- Pressure chamber of a rotor nozzle that washes tanks at 500 bar. 160 a year.
- It joins an inlet plug and an outlet cone, whose 45 mm shoulders stand 49 apart.
- Both have the same spigot, 13 long from the shoulder:
  - a land of 34 for the first 2
  - a back-up ring and an O-ring up to 6; the O-ring stands out to 34.8 when free
  - M33 x 1.5 for the last 7
- The thread lies on the wet side of the seal.
- Inside, a spinning rotor rolls round the wall between 23 and 33 from the inlet shoulder, on a circle of 31.4.
- Salt water outside. The nozzle is opened often to change worn parts.

Pressure acts out to the seals, so the ends are weak places, as is the wall under the spanner flats. With a 34 mm seal bore in a 45 mm body, the hoop stress is 50 x (22.5² + 17²) / (22.5² − 17²) = 183 MPa. The ends are pushed apart by 50 x 908 mm² = 45 kN, which puts about 125 MPa of shear on 7 mm of thread. Tempered 420 stainless yields at 600 MPa and leaves a good margin on both.

But 420 pits in salt water, which creeps into the mouths as far as the back-up rings, and a pit there can leak or start a crack at 500 bar. So the body is made of duplex 1.4462, and the designers of the plug and the cone are asked for the same steel. Duplex yields at 450 MPa, or about 260 MPa in shear, which is still more than twice either stress. Salt water that stands in a crevice for long can attack even duplex, so the mouths are rinsed with fresh water and greased at every opening. Stainless threads seize on each other when dry, so they get anti-seize paste at every opening.

- The body is a plain sleeve, turned from bar, with both ends alike. It can go on either way round.
- Two flats, 41 mm across and 15 mm long, give a spanner hold at the middle of its length. With a round sleeve, turning the plug against the cone opens only one joint, and the other stays tight. The flats lie clear of both threads and leave 4.8 mm of wall over the 31.4 mm bore. A ring of that wall has a hoop stress of about 192 MPa, which is also less than half of what duplex yields at.
- Each mouth opens to 35.4 mm, wider than the free O-ring, and narrows to 34 mm over 2 mm. The ring enters without being nicked, however often the nozzle is opened.
- Between the threads the bore stays at 31.4 mm. That is the thread's core size and also the rotor's track, so one boring cut serves both.

The part in FreeCAD (millimetres):

```python
"""Nozzle body, of duplex stainless steel 1.4462. Z runs from the inlet to the outlet: the inlet shoulder is at z = 63, the outlet shoulder at z = 112."""

import FreeCAD as App
import Part
from FreeCAD import Vector

RING_WIDTH = 2.7
BACKUP_T = 1.3
NOZZLE_D = 45
NOZZLE_ZS = (63, 112)
NOZZLE_M = 33
NOZZLE_BORE = 31.4
NOZZLE_SPIGOT = 13
NOZZLE_MOUTH, NOZZLE_LEAD = 0.7, 2  # a 20 degree lead-in, wider than the O-ring
NOZZLE_FLATS, NOZZLE_FLATS_L = 41, 15  # spanner flats, between the two threads


def half_section(*corners):
    """Half the section of a round piece about Z. A corner is (diameter, z)."""
    points = [Vector(d / 2, 0, z) for d, z in corners]
    return Part.Face(Part.makePolygon(points + points[:1]))


NOZZLE_SEAL_D, NOZZLE_THREAD_Z = NOZZLE_M + 1, NOZZLE_LEAD + BACKUP_T + RING_WIDTH

(z0, z1), thread = NOZZLE_ZS, NOZZLE_SPIGOT + 1
mouth = (NOZZLE_D, 0), (NOZZLE_SEAL_D + 2 * NOZZLE_MOUTH, 0), (NOZZLE_SEAL_D, NOZZLE_LEAD), (NOZZLE_SEAL_D, NOZZLE_THREAD_Z), (NOZZLE_M, NOZZLE_THREAD_Z), (NOZZLE_M, thread), (NOZZLE_BORE, thread)
section = half_section(*[(d, z1 - depth) for d, depth in mouth], *[(d, z0 + depth) for d, depth in mouth[::-1]])
part = section.revolve(Vector(0, 0, 0), Vector(0, 0, 1), 360)

for s in (1, -1):  # two flats, facing along Y
    corner = Vector(-NOZZLE_FLATS, s * NOZZLE_FLATS - NOZZLE_FLATS / 2, (z0 + z1 - NOZZLE_FLATS_L) / 2)
    part = part.cut(Part.makeBox(2 * NOZZLE_FLATS, NOZZLE_FLATS, NOZZLE_FLATS_L, corner))

result = part
Part.show(result)
```
